This part closes the gear room of a micro servo, carries the upper ends of three shafts and hangs the servo in its frame. Heights are from its seam, and Y is from the middle of the frame's four M2 screws (28 mm along Y, 7 across), whose ledges meet it at 0.8, 23.6 apart. At Y 6 sits an 8 x 2 bearing from 5.6 up (112 N), with a 4.95 spline passing out; at -0.18 a 2.5 x 2 bush from 5.5 (105 N); at -5.78 a 2 x 2.5 bush from 2.5, flange 2.6 x 0.25 (30 N). Below them turn a 9.05 gear at Y 6, from 2.5 to 5.3, a 9.6 wheel at -0.18, from 0.4 to 2.2, and an 8.8 wheel at -5.78, whose top is at 0.05. The case below offers two 1.2 dowels, 2.8 high, at X ±4.65, Y -8.4, lips 0.4 thick and 0.6 high round a 10.2 x 21.4 room, and four 1.2 screws on 9.2 x 20.2 reaching 4.1. The bay is 12.4 wide; the horn turns above 10. 30,000 a year, indoors.

Three shafts have to keep their distances under loads of up to 112 N, so I want all three seats in one stiff piece, cored from the same mould half. At 30,000 a year that is an injection moulding, in PA6-GF30.

The body is 12 mm wide with 0.9 mm walls, which leaves the 9.6 mm wheel just under 0.3 mm a side. The end wall is hollowed locally for the output gear. A solid block surrounds the bearing seat, and ribs tie the bush bosses to the walls. The bearing seat is 0.04 mm under size and the bush seats 0.02, for a press fit.

A 9 mm boss, 0.8 mm high, gives the bearing a roof, and its 5.3 mm hole stays close round the spline against dust. The tabs are 1.8 mm thick and span 32 mm, with a small blend at their upper roots. The screws form their own thread in 1.0 mm pilots, 5 mm deep, in the corner posts.

The part in CadQuery (millimetres):

```python
"""Top case. Z is measured from the servo's bottom face, so the seam lies at Z 18.5."""

import math
import cadquery as cq

WIDTH = 12
LENGTH = 23
CORNER_R = 1.0
EDGE_R = 0.4
DRAFT = 0.5
UPPER_SEAM = 18.5
TOP_FACE = 26.7
HEIGHT = 27.5
BOSS_D = 9
BOSS_EDGE_R = 0.3
OUTPUT_Y = 6
SPLINE_HOLE_D = 5.3
SPAN = 32
TAB_Z = 19.3
TAB_T = 1.8
TAB_R = 2
TAB_ROOT_R = 0.3
MOUNT_PITCH = (7, 28)
MOUNT_D = 2.4  # clearance for M2
SLOT_W = 2.1
SLOT_DEPTH = 3.5
MARK_Y = -2.7
MARK_D = 2.5
MARK_DEPTH = 0.15
DIMPLE_D = 0.9
SCREW_PITCH = (9.2, 20.2)
PILOT_D, PILOT_DEPTH = 1.0, 5
POST_R = 1.35
FINE, COARSE = 0.2, 0.3  # modules of stages 1 to 3, and of stage 4
MOTOR_PINION_TEETH, WHEEL_1_TEETH = 9, 47
PINION_3_TEETH, PINION_3_SHIFT = 12, 0.3
OUTPUT_TEETH, OUTPUT_SHIFT, OUTPUT_TIP_D = 29, -0.2, 9.05
CENTRE_Y = OUTPUT_Y - COARSE * ((PINION_3_TEETH + OUTPUT_TEETH) / 2 + PINION_3_SHIFT + OUTPUT_SHIFT)
MOTOR_Y = CENTRE_Y - FINE * (MOTOR_PINION_TEETH + WHEEL_1_TEETH) / 2  # stages 1 to 3 have one centre distance
WHEEL_2_Z, WHEEL_2_T = 16.65, 1.9  # the second wheel's top is 0.05 above the seam
WHEEL_2_WEB = 0.7
WHEEL_3_Z = 18.9
OUTPUT_Z, OUTPUT_T = 21.0, 2.8
END_PLAY = 0.1
PINION_2_Z = WHEEL_2_Z + WHEEL_2_T - WHEEL_2_WEB
PINION_2_L = OUTPUT_Z - END_PLAY - PINION_2_Z
GEAR_3_L = OUTPUT_Z + OUTPUT_T + END_PLAY - WHEEL_3_Z
LEAD_IN = 0.3
TOP_BUSH = (1.5, 2.5, 2.0)  # bore, outside, length
PINION_BUSH = (1.0, 2.0, 2.5)  # over the second pinion, where most of its load goes
PINION_FLANGE = (2.6, 0.25)
BUSH_PRESS = 0.02
TOP_BUSH_Z = WHEEL_3_Z + GEAR_3_L + END_PLAY
PINION_BUSH_Z = PINION_2_Z + PINION_2_L + END_PLAY
UPPER_BEARING = (5, 8, 2)  # MR85: bore, outside, width
UPPER_BEARING_Z = 24.1
RING_PRESS = 0.04  # outer rings in their seats
WALL = 0.9
INNER_R, FLOOR_R = 0.3, 0.2
ROOM = (10.2, 21.4)  # inside the walls
GEAR_GAP = 0.3  # tooth tips to the walls
LIP_T, LIP_H = 0.4, 0.6
UPPER_LIP_PLAY = 0.03
SIDE_LIP_L = 13
END_LIP_L = 5.6
DOWEL_AT = (4.65, -8.4)  # two dowels on the middle case enter the top case before the gears' axles do
DOWEL_D, DOWEL_L = 1.2, 2.8
SOCKET_Z, SOCKET_R = 18.9, 1.2  # their bosses begin above the second wheel
RIB_T = 0.8
BUSH_PROUD = 0.1  # the centre pin's bushes stand out of their bosses, as thrust faces
CENTRE_BOSS_D, PINION_BOSS_D = TOP_BUSH[1] + 2 * RIB_T, PINION_BUSH[1] + 2 * RIB_T
UPPER_SHOULDER_D = 7
UPPER_BLOCK_Y = 1.1
SLOPE = math.tan(math.radians(DRAFT))
TOP_SEATS = {
    "bearing": (OUTPUT_Y, UPPER_BEARING[1] - RING_PRESS, UPPER_BEARING_Z, UPPER_BEARING_Z + UPPER_BEARING[2]),
    "centre bush": (CENTRE_Y, TOP_BUSH[1] - BUSH_PRESS, TOP_BUSH_Z + BUSH_PROUD, TOP_BUSH_Z + TOP_BUSH[2]),
    "pinion bush": (MOTOR_Y, PINION_BUSH[1] - BUSH_PRESS, PINION_BUSH_Z + PINION_FLANGE[1], TOP_FACE - WALL),
}


def level(z):
    return cq.Workplane("XY", origin=(0, 0, z))


def outline(z):
    """The case's outline at height z: it is widest at the upper seam, and draws in from there both ways."""
    draw = SLOPE * abs(z - UPPER_SEAM)
    plan = cq.Sketch().rect(WIDTH - 2 * draw, LENGTH - 2 * draw).vertices().fillet(CORNER_R - draw)
    return level(z).placeSketch(plan)


def gear_room(depth):
    """A hollow from its mouth at the seam; a screw post stays in each corner of the case."""
    post = cq.Sketch().rect(4 * POST_R, 4 * POST_R).vertices().fillet(POST_R)
    plan = (
        cq.Sketch()
        .rect(*ROOM)
        .rarray(SCREW_PITCH[0] + 2 * POST_R, SCREW_PITCH[1] + 2 * POST_R, 2, 2)
        .face(post, mode="s")
        .reset()
        .vertices(">X or <X or >Y or <Y")
        .fillet(INNER_R)
    )
    return level(UPPER_SEAM).placeSketch(plan).extrude(depth, taper=DRAFT).faces(">Z").edges().fillet(FLOOR_R)


def lips(height):
    """The steps that line up a seam and shut it against dust, along the inner edge of the side walls and of the end walls."""
    inward = LIP_T / 2
    thickness = LIP_T + UPPER_LIP_PLAY + inward
    x = (ROOM[0] + LIP_T + UPPER_LIP_PLAY - inward) / 2
    y = (ROOM[1] + LIP_T + UPPER_LIP_PLAY - inward) / 2
    return (
        level(UPPER_SEAM)
        .pushPoints([(-x, 0), (x, 0)])
        .rect(thickness, SIDE_LIP_L + 2 * UPPER_LIP_PLAY)
        .extrude(height)
        .pushPoints([(0, -y), (0, y)])
        .rect(END_LIP_L + 2 * UPPER_LIP_PLAY, thickness)
        .extrude(height)
    )


def seat(y, diameter, mouth, floor, x=0.0):
    """A round seat with its lead-in, opening down."""
    r = diameter / 2
    return (
        cq.Workplane("XZ", origin=(x, y, 0))
        .polyline([(0, mouth), (r + LEAD_IN / 2, mouth), (r, mouth + LEAD_IN), (r, floor), (0, floor)])
        .close()
        .revolve(360, (0, 0), (0, 1))
    )


def dowel_posts(top, height, radius):
    """The two screw posts at the motor's end, drawn out round the dowels."""
    reach = (ROOM[0] / 2 + LIP_T - DOWEL_AT[0], SCREW_PITCH[1] / 2 + DOWEL_AT[1])
    draw = SLOPE * height  # they are widest at the top
    plan = (
        cq.Sketch()
        .rect(reach[0] + radius + 2 * draw, reach[1] + radius + 2 * draw)
        .vertices("<X and >Y")
        .fillet(radius + draw)
    )
    return (
        level(top)
        .center(DOWEL_AT[0] + (reach[0] - radius) / 2, DOWEL_AT[1] + (radius - reach[1]) / 2)
        .placeSketch(plan)
        .extrude(-height, taper=DRAFT)
        .mirror("YZ", union=True)
    )


def top_case_skin():
    """The top case before it is hollowed: body, tabs and output boss."""
    skin = outline(TAB_Z).extrude(TOP_FACE - TAB_Z, taper=DRAFT).faces(">Z").edges().fillet(EDGE_R)
    skin = skin.union(outline(TAB_Z).extrude(UPPER_SEAM - TAB_Z))

    plan = cq.Sketch().rect(WIDTH - 2 * SLOPE * (TAB_Z - UPPER_SEAM), SPAN).vertices().fillet(TAB_R)
    skin = skin.union(level(TAB_Z).placeSketch(plan).extrude(TAB_T, taper=DRAFT))
    skin = skin.cut(level(TAB_Z).rarray(*MOUNT_PITCH, 2, 2).circle(MOUNT_D / 2).extrude(TAB_T))
    skin = skin.cut(
        level(TAB_Z).pushPoints([(0, -SPAN / 2), (0, SPAN / 2)]).slot2D(2 * SLOT_DEPTH, SLOT_W, 90).extrude(TAB_T)
    )

    wall = LENGTH / 2 - SLOPE * (TAB_Z + TAB_T + TAB_ROOT_R - UPPER_SEAM)
    root_z = TAB_Z + TAB_T
    mid = TAB_ROOT_R * (1 - math.sqrt(0.5))
    for side in (-1, 1):  # blends at the tabs' roots
        skin = skin.union(
            cq.Workplane("YZ")
            .moveTo(side * wall, root_z)
            .lineTo(side * (wall + TAB_ROOT_R), root_z)
            .threePointArc((side * (wall + mid), root_z + mid), (side * wall, root_z + TAB_ROOT_R))
            .close()
            .extrude(WIDTH / 2 - CORNER_R, both=True)
        )

    skin = skin.union(
        level(TOP_FACE)
        .moveTo(0, OUTPUT_Y)
        .circle(BOSS_D / 2)
        .extrude(HEIGHT - TOP_FACE)
        .faces(">Z")
        .edges()
        .fillet(BOSS_EDGE_R)
    )
    for k, d in enumerate((MARK_D, DIMPLE_D), 1):
        skin = skin.cut(
            cq.Solid.makeCone(d / 2 - MARK_DEPTH, d / 2, MARK_DEPTH, cq.Vector(0, MARK_Y, TOP_FACE - k * MARK_DEPTH))
        )
    return skin


ceiling, pinion_boss = TOP_FACE - WALL, TOP_SEATS["pinion bush"][2]
case = top_case_skin().cut(gear_room(ceiling - UPPER_SEAM))

# the end wall is hollowed for the output gear
gear_r, gear_h = OUTPUT_TIP_D / 2 + GEAR_GAP, UPPER_BEARING_Z - UPPER_SEAM
case = case.cut(cq.Solid.makeCone(gear_r + SLOPE * gear_h, gear_r, gear_h, cq.Vector(0, OUTPUT_Y, UPPER_SEAM)))
case = case.cut(lips(LIP_H + END_PLAY))

# bearing block, centre bush's boss and ribs
block_h = ceiling - UPPER_BEARING_Z
case = case.union(
    level(UPPER_BEARING_Z)
    .moveTo(0, (ROOM[1] / 2 + UPPER_BLOCK_Y) / 2)
    .rect(ROOM[0], ROOM[1] / 2 - UPPER_BLOCK_Y)
    .extrude(block_h)
    .moveTo(0, CENTRE_Y)
    .circle(CENTRE_BOSS_D / 2)
    .extrude(block_h)
    .moveTo(0, 0)
    .rect(RIB_T, ROOM[1])
    .extrude(block_h)
    .moveTo(0, MOTOR_Y)
    .rect(ROOM[0], RIB_T)
    .extrude(block_h)
)

# boss for the second gear's bush
boss_h = ceiling - pinion_boss
case = case.union(
    cq.Solid.makeCone(
        PINION_BOSS_D / 2, PINION_BOSS_D / 2 + SLOPE * boss_h, boss_h, cq.Vector(0, MOTOR_Y, pinion_boss)
    )
)

case = case.union(dowel_posts(ceiling, ceiling - SOCKET_Z, SOCKET_R))
for side in (-1, 1):
    case = case.cut(seat(DOWEL_AT[1], DOWEL_D, SOCKET_Z, UPPER_SEAM + DOWEL_L + LEAD_IN, side * DOWEL_AT[0]))
    case = case.cut(
        level(UPPER_SEAM)
        .moveTo(side * DOWEL_AT[0], DOWEL_AT[1])
        .circle((DOWEL_D + LEAD_IN) / 2)
        .extrude(SOCKET_Z - UPPER_SEAM)
    )

for sizes in TOP_SEATS.values():
    case = case.cut(seat(*sizes))
output_axis = level(UPPER_BEARING_Z).center(0, OUTPUT_Y)
case = case.cut(output_axis.circle(UPPER_SHOULDER_D / 2).extrude(UPPER_BEARING[2] + 3 * END_PLAY))
case = case.cut(
    level(UPPER_BEARING_Z).center(0, OUTPUT_Y).circle(SPLINE_HOLE_D / 2).extrude(HEIGHT - UPPER_BEARING_Z)
)

for x in (-SCREW_PITCH[0] / 2, SCREW_PITCH[0] / 2):
    for y in (-SCREW_PITCH[1] / 2, SCREW_PITCH[1] / 2):
        case = case.cut(seat(y, PILOT_D, UPPER_SEAM, UPPER_SEAM + PILOT_DEPTH, x))

result = case
```
